Three planet gears in a robot's leg drive turn on pins; this piece holds the pins and turns the knee's shaft. Distances in millimetres along the axis, from the planets' outer faces.
- Pins: three, 4 across and 6 long, equally spaced on radius 15.
- Shaft: a hexagon 5.02 across flats, from 0.2 to 3.5, then a 6 mm round shoulder.
- A thrust washer, 9 across, bears at 3.5.
- A circuit board's insulating film lies at 2.6, out to radius 24.2, with a 14.8 hole in the middle. The carrier turns beside it and mustn't touch.
- Torque: 2.6 N m peak in both directions.
- Greased, inside a closed drive.
- 60,000 a year.

A flat plate with holes suits pressing and sintering, and sintered steel carries the load: each pin takes 2.6 / 3 / 0.015 = 58 N.

The film leaves only 2.6 mm beside the planets. The plate is 2.2 mm thick and starts 0.2 mm from the gears, which keeps 0.2 mm to the film. Three arms taper from 7.5 mm radius in the middle to 4 mm round each pin, leaving 2 mm of wall there.

A 2.2 mm plate alone would give the hexagon a short grip. A hub 9.2 mm across therefore passes through the board's hole and makes the socket 3.3 mm long. The hub's end also bears on the thrust washer.

Pressing can't hold the fits, so the hexagon is broached to 5 mm and the pin seats are reamed to 3.98 mm. Both are press fits.

CAD program (CadQuery, mm):

```python
"""Knee carrier. Z = 0 is the plate's face toward the planets, 0.2 mm from their outer faces; Z points away from them."""

import math
import cadquery as cq

PRESS = 0.02
MODULE = 0.5
SUN_TEETH = 20
PLANET_TEETH = 40
ORBIT = MODULE * (SUN_TEETH + PLANET_TEETH) / 2
PLANETS, PLANET_PIN = (0, 120, 240), (4, 6)
CARRIER_T = 2.2
KNEE_HEX = 5


def cos(angle):
    return math.cos(math.radians(angle))


def sin(angle):
    return math.sin(math.radians(angle))


def polar(radius, angle, centre=(0, 0)):
    return (centre[0] + radius * cos(angle), centre[1] + radius * sin(angle))


def carrier_outline(ra, rb):
    """Round arm ends on the planet orbit, with straight flanks tangent to the middle circle."""
    flank = math.degrees(math.acos((ra - rb) / ORBIT))
    corner = ra / cos(flank - 60)  # where the flanks of neighbouring arms meet
    outline = cq.Workplane("XY").moveTo(*polar(corner, PLANETS[0] - 60))
    for angle in PLANETS:
        end = polar(ORBIT, angle)
        outline = (
            outline.lineTo(*polar(rb, angle - flank, end))
            .threePointArc(polar(rb, angle, end), polar(rb, angle + flank, end))
            .lineTo(*polar(corner, angle + 60))
        )
    return outline.close()


KNEE_HUB = (9.2, 3.3)


def make_knee_carrier(socket=KNEE_HEX, seat=PLANET_PIN[0] - PRESS):
    hub = cq.Workplane("XY").circle(KNEE_HUB[0] / 2).extrude(KNEE_HUB[1])
    hexagon = cq.Workplane("XY").polygon(6, socket / cos(30)).extrude(KNEE_HUB[1])
    seats = (
        cq.Workplane("XY")
        .pushPoints([polar(ORBIT, a) for a in PLANETS])
        .circle(seat / 2)
        .extrude(CARRIER_T)
    )
    return carrier_outline(7.5, 4).extrude(CARRIER_T).union(hub).cut(hexagon).cut(seats)


result = make_knee_carrier()
```
